- Outer half of a walking toy's left thigh. It swings 6° each way on the hip rod.
- Datum: hip axis on the leg's middle plane, where the inner half meets it; x outward, y back, z up.
- Hip rod: 6 mm, ending at x 9.5. A push-on ring, 12 across, bites it with its rim at x 0.75 to 1 and its cone out to x 1.9. The ring travels in with the leg as it is pushed on, and keeps it there.
- Levelling link: 1.2 strip in the plane x 0, with a 7 mm eye on a 4 mm rod at y 11. This rod ends at x 4.5, in a point 2 across, and moves 1.15 up and down past the thigh. The eye must wait in place for the rod.
- Shin: two bosses, 5.5 growing to 5.8, pass through at y −3, z −31 and −42.
- Pelvis opening: top at z 17.2.
- A fall on one foot brings 375 N.
- 100,000 a year.

This half is mostly a holder for parts that must meet two rods blind, when the leg is pushed on. It is ABS with 1.5 mm walls, and every rib stands along x, so the mould simply opens.

A tube with a 6.2 mm bore runs on the hip rod from x 2.2 to the rod's end. With 2.1 mm of wall it carries its share of a fall.

Four fins round the tube centre the push-on ring and push on its rim, so pressing the leg home also seats the ring. The rear fin keeps the link's eye from standing more than 0.25 mm forward of its rod's line. A rib above stops it 0.25 mm over the rod's highest place, but nothing holds it from below. At mid stride the eye can stand 1.4 mm too high, and with the leg back 2.5 mm, while the rod's point finds an eye at most 1 mm off. So this half alone does not keep the eye in place for its rod. A jig must hold the sole level under the upright torso, within 3°, as the leg is pushed on. The link's lower pin is 11 mm behind the ankle, so the eye is then at most 11 × sin 3° = 0.6 mm too high or low, at whatever angle the crank holds the leg.

The 4 mm rod moves in a slot with 0.25 mm to spare at each end of its sweep. If a child forces the leg past its stride, the slot's end stops it. Two 5.9 mm holes let the shin's bosses through, which pins thigh and shin together without more screws. One boss of its own closes the thigh.

The model, in FreeCAD:

```python
"""Thigh outer left."""

import FreeCAD as App
import Part
from FreeCAD import Vector
import math

WALL = 1.5
RIB = 1.2
DRAFT = 1.0  # degrees, on skins
RIB_DRAFT = 0.6  # degrees, on ribs, bosses and bores
PLAY = 0.25  # between mouldings that move
FIT = 0.1  # between mouldings that stand
FAR = 45.0  # takes a cut or a rib through any wall
PILOT_D, BOSS_D = 2.1, 5.5
SPIGOT = 1.0  # each boss reaches this far into the other half and locates it
HIP_Z = 22.0
CRANK_Z = 46.0
LEG_X = 28.0
LEG_L = 90.0
ANKLE_Z = 32.5
LINK_Y = 11.0  # the levelling link lies this far behind hip and ankle
THROW = 2.5
HIP_SWING = math.degrees(math.asin(THROW / (CRANK_Z - HIP_Z)))
HIP_ROD_D = 6.0
HIP_ROD_L = 75.0
LINK_ROD_D = 4.0
THIGH_R = 16.5
THIGH = [(-49, -13, 15.4, -10.4, 12, 3.2), (-24, -13, 15.4, -10.4, 12.1, 3.2), (-11, -15.6, 16, -10.4, 12.8, 3.2), (0, -THIGH_R, THIGH_R, -10.4, 12.9, 3.2), (8.5, -14.1, 14.1, -10.1, 12.2, 3), (14, -8.7, 8.7, -8.3, 9.8, 2.7), (15.3, -6, 6, -6.8, 8, 2.5)]
HIP_TUBE_D = 10.4
HIP_PLAY = 0.2
HIP_RING_D, HIP_RING_T, HIP_RING_H, HIP_RING_X = 12.0, 0.25, 1.15, 0.75  # a push-on ring, shut in the thigh, bites the hip rod
LINK_T = 1.2
EYE_R = 3.5
THIGH_SCREWS = [(-5, -13)]
SHIN_SCREWS = [(-3, 91.5), (-3, 80.5), (-5, 47)]  # the upper two pass through the thigh
X_DIR = Vector(1, 0, 0)


def lean(length, degrees=RIB_DRAFT):
    return abs(length) * math.tan(math.radians(degrees))


def loop(x, y0, y1, z0, z1, r=0.0):
    """The closed wire of a rectangle at x, its corners rounded by r."""
    if not r:
        return Part.makePolygon([Vector(x, y, z) for y, z in ((y0, z0), (y1, z0), (y1, z1), (y0, z1), (y0, z0))])
    arcs = []
    for k, (y, z) in enumerate([(y0 + r, z0 + r), (y1 - r, z0 + r), (y1 - r, z1 - r), (y0 + r, z1 - r)]):
        angles = [math.radians(180 + 90 * k + a) for a in (0, 45, 90)]
        arcs.append([Vector(x, y + r * math.cos(a), z + r * math.sin(a)) for a in angles])
    edges = []
    for arc, following in zip(arcs, arcs[1:] + arcs[:1]):
        edges.append(Part.Arc(*arc).toShape())
        edges.append(Part.LineSegment(arc[-1], following[0]).toShape())
    return Part.Wire(edges)


def rib(size, tip, root):
    """A rib, or a cut that opens toward root: size (y0, y1, z0, z1, r) is its outline at the tip."""
    y0, y1, z0, z1 = size[:4]
    r = size[4] if len(size) > 4 else 0
    g = lean(root - tip)
    wires = [loop(tip, y0, y1, z0, z1, r), loop(root, y0 - g, y1 + g, z0 - g, z1 + g, r and r + g)]
    return Part.makeLoft(wires, True, True)


def rod(at, d, x0, x1, draft=RIB_DRAFT):
    """A pin, d across at x0 and growing by the draft toward x1."""
    grown = math.copysign(lean(x1 - x0, abs(draft)), draft)
    return Part.makeCone(d / 2, d / 2 + grown, abs(x1 - x0), Vector(x0, *at), Vector(x1 - x0, 0, 0))


def boss(at, tip, root):
    """A drafted tube with a pilot hole."""
    return rod(at, BOSS_D, tip, root).cut(rod(at, PILOT_D, tip, root, -RIB_DRAFT))


def spigot(at):
    """Locates the boss in the other half; it has a lead-in and a pilot hole."""
    r, edge = (BOSS_D - FIT / 2) / 2, 0.3
    tip = Part.makeCone(r - edge, r, edge, Vector(-SPIGOT, *at), X_DIR)
    body = Part.makeCylinder(r, SPIGOT - edge, Vector(edge - SPIGOT, *at), X_DIR)
    return tip.fuse(body).cut(Part.makeCylinder(PILOT_D / 2, SPIGOT, Vector(-SPIGOT, *at), X_DIR))


def running(steps):
    """The running total, from 0."""
    run = [0]
    for step in steps:
        run.append(run[-1] + step)
    return run


def eased(rows, count):
    """Rows at even steps, on curves that pass through the given ones and never overshoot them."""
    steps = [math.hypot(b[0] - a[0], max(abs(q - p) for p, q in zip(a[1:4], b[1:4]))) for a, b in zip(rows, rows[1:])]
    rates = [[(q - p) / h for p, q in zip(a, b)] for a, b, h in zip(rows, rows[1:], steps)]
    slopes = [rates[0], *([2 * p * q / (p + q) if p * q > 0 else 0 for p, q in zip(a, b)] for a, b in zip(rates, rates[1:])), rates[-1]]
    run, out = running(steps), []
    for i in range(count):
        s = run[-1] * i / (count - 1)
        k = min(sum(x <= s for x in run), len(steps)) - 1
        t, h = (s - run[k]) / steps[k], steps[k]
        out.append([(1 + 2 * t) * (1 - t) ** 2 * a + t * (1 - t) ** 2 * h * p + t * t * (3 - 2 * t) * b + t * t * (t - 1) * h * q for a, b, p, q in zip(rows[k], rows[k + 1], slopes[k], slopes[k + 1])])
    return out


def inside(rows, inset):
    """Rows (z, y0, y1, height, n) a wall of inset further in; the lower end has no wall."""
    if not inset:
        return rows
    fine = eased(rows, 240)
    first, last = rows[0][0] - inset / 3, rows[-1][0] - inset
    out = []
    for v in [first, *(r[0] for r in fine[::8] if first + 0.3 < r[0] < last - 0.3), last]:
        near = [(r, math.sqrt(max(inset ** 2 - (r[0] - v) ** 2, 0))) for r in fine if abs(r[0] - v) <= inset + 1e-6]
        sizes = [way * min(way * r[i] - reach for r, reach in near) for i, way in ((1, -1), (2, 1), (3, 1))]
        out.append((v, *sizes, *min(fine, key=lambda r: abs(r[0] - v))[4:]))
    return out


def spline(points, start, end):
    """The cubic spline through points at parameters 0, 1, 2..., with the given end derivatives."""
    n = len(points) - 1
    factors, terms = [0], [start]
    for i in range(1, n):
        factors.append(1 / (4 - factors[-1]))
        terms.append(((points[i + 1] - points[i - 1]) * 3 - terms[-1]) * factors[-1])
    slopes = [end]
    for i in range(n - 1, 0, -1):
        slopes.append(terms[i] - slopes[-1] * factors[i])
    slopes = [start, *slopes[::-1]]
    poles = [points[0], points[0] + start * (1 / 3)]
    for i in range(1, n):
        poles.append((points[i] - slopes[i] * (1 / 3)) * 2 - points[i - 1] - slopes[i - 1] * (1 / 3))
    poles += [points[n] - end * (1 / 3), points[n]]
    curve = Part.BSplineCurve()
    curve.buildFromPolesMultsKnots(poles, [4] + [1] * (n - 1) + [4], [float(i) for i in range(n + 1)], False, 3)
    return curve.toShape()


def thigh_skin(inset=0.0, count=24):
    """The half of a smooth body on the outer side of its parting, lofted through rows; n is 2 for an
    ellipse and 4 for a full section. With an inset it is the room inside, which runs a little past the parting."""
    rows = eased(inside([(*r[:3], *r[4:]) for r in THIGH], inset), count)
    wires, past = [], inset / 3
    for k, (v, u0, u1, h, n) in enumerate(rows):
        a, b = rows[max(k - 1, 0)], rows[min(k + 1, count - 1)]
        steep = min(math.hypot(1, max(abs(b[1] - a[1]), abs(b[2] - a[2])) / max(b[0] - a[0], 0.01)), 4)
        # the end sections lean in, so that flat ends have draft too
        tilt = lean(1, DRAFT) * (rows[0][0] + rows[-1][0] - 2 * v) / (rows[-1][0] - rows[0][0])

        def place(y, x):
            return Vector(x, y, v + tilt * x)

        half, slope = (u1 - u0) / 2, lean(steep * (h + past), 1.5)
        turns = [(math.cos(t * math.pi / 200), math.sin(t * math.pi / 200) ** (2 / n) if 0 < t < 200 else 0) for t in range(201)]
        fine = [place(u0 + half + (half - slope * rise) * math.copysign(abs(c) ** (2 / n), c), (h + past) * rise - past) for c, rise in turns]
        run = running([(q - p).Length for p, q in zip(fine, fine[1:])])
        points = [fine[0]]
        for j in range(1, 12):
            s = run[-1] * j / 12
            i = sum(x <= s for x in run) - 1
            points.append(fine[i] + (fine[i + 1] - fine[i]) * ((s - run[i]) / (run[i + 1] - run[i])))
        points.append(fine[-1])
        start, end = [(place(-slope, way * (h + past)) - place(0, 0)).normalize() * (run[-1] / 12) for way in (1, -1)]
        wires.append(Part.Wire([spline(points, start, end), Part.LineSegment(fine[-1], fine[0]).toShape()]))
    return Part.makeLoft(wires, True, False, False, 8)


def link_slot(grown=0.0):
    """What the link's rod sweeps, as the thigh swings past it; its ends stop a leg that is forced past its stride."""
    r, rise = LINK_ROD_D / 2 + PLAY + grown, LINK_Y * math.sin(math.radians(HIP_SWING))
    return (LINK_Y - r, LINK_Y + r, -r - rise, r + rise, r - 0.05)


def thigh_windows():
    """Holes for the shin's two bosses."""
    d = BOSS_D + 2 * lean(13) + FIT
    return [Part.makeCylinder(d / 2, FAR - 6, Vector(6, y, z - ANKLE_Z - LEG_L), X_DIR) for y, z in SHIN_SCREWS[:2]]


def ring_nest():
    """In the outer half: four fins centre the push-on ring and press it home. The rear one and a rib above limit how far forward and up the link's eye can stand."""
    seat, r, eye = HIP_RING_X + HIP_RING_T + HIP_PLAY, HIP_RING_D / 2 + HIP_PLAY, LINK_Y - EYE_R - PLAY
    nose = Part.makeBox(seat + 2, eye - 0.02 - r, RIB - 0.04, Vector(-1, r, 0.02 - RIB / 2))
    fin = rib((r - 1.6, eye, -RIB / 2, RIB / 2), seat, 20).fuse(nose)
    over = LINK_Y * math.sin(math.radians(HIP_SWING)) + EYE_R + PLAY
    webs = [rib((r, eye + 1, -RIB / 2 + 0.05, RIB / 2 - 0.05), seat + 0.2, 20), rib((LINK_Y - 1.5, 20, 3, over + 1), seat + 0.2, 20)]
    fins = [fin.rotated(Vector(0, 0, 0), X_DIR, 90 * k) for k in range(4)]
    return [*fins, *webs, rib((LINK_Y - 1.6, 20, over, over + RIB), -1, 20)]


def thigh_half():
    """Swings on the hip rod and guides the levelling link."""
    tube_end = HIP_RING_X + HIP_RING_H + 0.3
    guide = [rib(link_slot(RIB), LINK_T / 2 + PLAY, 20), rib((LINK_Y, 20, -3.6, 3.6), LINK_T / 2 + PLAY + 0.3, 20)]
    tube = rod((0, 0), HIP_TUBE_D, tube_end, 20)
    bosses = [boss(at, -SPIGOT, FAR) for at in THIGH_SCREWS]

    # what is kept stays in the room as its ribs and bosses
    room = thigh_skin(WALL).cut([*bosses, tube, *guide, *ring_nest()])
    thigh = thigh_skin().cut(room.Solids)

    hip, link_end = HIP_ROD_L / 2 - LEG_X + 1.5, 8.3
    hip_bore = rod((0, 0), HIP_ROD_D + HIP_PLAY, hip, -1)
    thigh = thigh.cut([hip_bore, rib(link_slot(-0.05), link_end, -1), *thigh_windows()])
    return thigh.fuse([spigot(at) for at in THIGH_SCREWS]).removeSplitter()


result = thigh_half()
Part.show(result)
```
